This is the main tube of a robot's boom. A welded cradle holds it near its rear, and a claw on a shaft through it hangs ahead of its front end. Distances are from the front end.

- Front bearing cap: a 38.1 mm socket over 0 to 18 mm, with 4 mm dog-point screws at 9 mm, from above and below.
- Cradle ends: 38.3 mm bores at 500 to 512 mm and 900 to 912 mm; the rear one has the same screws at 906 mm.
- Gear case: a 38.1 mm socket over 990 to 1,006 mm, screws at 998 mm.
- A 25 mm shaft turns inside along the whole length, in a ball bearing at each end. The bearing's outer ring, 37 mm outside, stops on the tube's end; its inner ring, 28.8 mm outside, turns with the shaft.
- Bending reaches about 130 Nm at 500 mm and falls off toward both ends.
- Keep it light and straight. Used outdoors; 25 a year.

The sockets set the outside at 38 mm and the bearings' inner rings set the least bore, so the wall is what I choose. With 3 mm the bore is 32 mm, which clears the shaft by 3.5 mm all round and those rings by 1.6 mm. The section modulus is 2,680 mm³, and 130 Nm make 49 MPa.

Drawn 6061-T6 yields at about 240 MPa, but roughly half of that is lost beside a weld, and welding also pulls a long tube crooked. So nothing is welded to it: it is bonded into the cradle, whose 38.3 mm bores leave room for the epoxy.

It is sawn, faced square at both ends to 1,006 mm, because the bearings stop there, and drilled with 4.1 mm holes through both walls at 9, 906 and 998 mm, for the dog points. There is none at 500 mm, where the bending is greatest. Paint covers the outside except at the bonded seats.

The model, in build123d:

```python
"""Boom tube. Bonded into the welded cradle, so that it keeps its temper where it is bent hardest.

x runs to the rear along the tube; the front end lies at x = -770."""

from build123d import *

UP = (0, 0, 1)
BOOM_D, BOOM_WALL, BOOM_X = 38, 3, (-770, 236)
CRADLE_X = (-258, 130)
CRADLE_CAP_T = 12
NOSE_SOCKET = 18
DOG_HOLE = 4.1
GEAR_SOCKET = 16
BOOM_DOG_X = (BOOM_X[0] + NOSE_SOCKET / 2, BOOM_X[1] - GEAR_SOCKET / 2, CRADLE_X[1] + CRADLE_CAP_T / 2)


def toward(at, way, across=None):
    """The place at a point whose z runs along way and whose x along across."""
    return Location(Plane(origin=at, x_dir=across, z_dir=way))


def ring(outer, inner, plane=Plane.XY):
    with BuildSketch(plane) as sketch:
        Circle(outer / 2)
        Circle(inner / 2, mode=Mode.SUBTRACT)
    return sketch.sketch


def boss(at, way, diameter, length, mode=Mode.ADD):
    with Locations(toward(at, way)):
        Cylinder(diameter / 2, length, align=(Align.CENTER, Align.CENTER, Align.MIN), mode=mode)


def hole(at, way, diameter, depth):
    boss(at, way, diameter, depth, Mode.SUBTRACT)


def through(at, way, diameter, reach=60):
    """A hole that runs reach to both sides of a point."""
    hole(Vector(at) - Vector(way) * reach, way, diameter, 2 * reach)


with BuildPart() as tube:
    extrude(ring(BOOM_D, BOOM_D - 2 * BOOM_WALL, Plane.YZ.offset(BOOM_X[0])), BOOM_X[1] - BOOM_X[0])
    for x in BOOM_DOG_X:
        through((x, 0, 0), UP, DOG_HOLE)

result = tube.part
```
